Two identical bearers carry the power module rack in a charging cabinet, one under its front edge and one under its rear edge. Please design the bearer.

Each fits between two 40 mm square posts of a welded frame, whose facing sides are 470 mm apart. The rack's underside is 324 mm above the floor sheet. Its wall stands 1.5 mm inside the line of the posts' inner edges, and it slides in lengthwise along the bearers, so nothing may rise above that underside. The loaded rack is estimated at 130 kg. Take 650 N for each bearer, spread evenly.

Cables are tied to the front bearer, 16 mm below the rack. Measured from its middle, positive to the right:

- upright bundles: 30 mm thick at 44, and 8 mm at -85
- level bundles, 8 mm: at -165, -60 and 110

It is dry inside, -25 to 45 °C outside. That makes 1600 a year.

A rolled angle does both jobs: one leg is the shelf and the other gives depth and a place for cable ties. I use 30 x 30 x 3 mm in S235, sawn to 470 mm to fit between the posts, drilled, and powder coated after welding.

Its ends are welded to the posts, and the level leg reaches 17.5 mm past their inner edges. The rack's wall stands 1.5 mm in, so 16 mm of steel lies under it. The other leg hangs down and leaves the rack's way in free.

The load bends it with 650 × 470 / 8 = 38 N m. Through a pair of tie holes the section modulus is about 480 mm³, so the stress is about 80 MPa, a third of the yield strength.

Ten 5 mm holes in the hanging leg make five pairs, each spaced 6 mm wider than its bundle. The rear bearer doesn't need them, but with them one piece serves both places.

The model, in CadQuery:

```python
"""Rack bearer, modelled upside down: the rack stands on the face at z = 0, and z points down. On the front bearer, y points to the right."""

import cadquery as cq

BOTH = (-1, 1)  # left, right
TUBE = 40
POST_Y = 255
BEARER_LEG, BEARER_WALL = 30, 3
BUS_Y = POST_Y - TUBE / 2
TIE_ROOM = 6
UPRIGHT = 0
LEVEL = -90
FEEDER_Y = 44
BEARER_TIES = {"feeders": (30, UPRIGHT, [(FEEDER_Y, 16)]), "plate bond": (8, UPRIGHT, [(-85, 16)]), "bonds": (8, LEVEL, [(y, 16) for y in (-165, -60, 110)])}
BEARER_TIE_HOLE = 5


def tie_points(d, turn, places):
    """The two holes of each tie round such a bundle."""
    reach = (d + TIE_ROOM) / 2
    return [(y, z + s * reach) if turn else (y + s * reach, z) for y, z in places for s in BOTH]


leg, wall = BEARER_LEG, BEARER_WALL
bearer = (
    cq.Workplane("XZ", origin=(0, BUS_Y, 0))
    .polyline([(0, 0), (leg, 0), (leg, wall), (wall, wall), (wall, leg), (0, leg)])
    .close()
    .extrude(2 * BUS_Y)
)
for bundle in BEARER_TIES.values():
    holes = cq.Workplane("YZ").pushPoints(tie_points(*bundle)).circle(BEARER_TIE_HOLE / 2).extrude(wall)
    bearer = bearer.cut(holes)

result = bearer
```
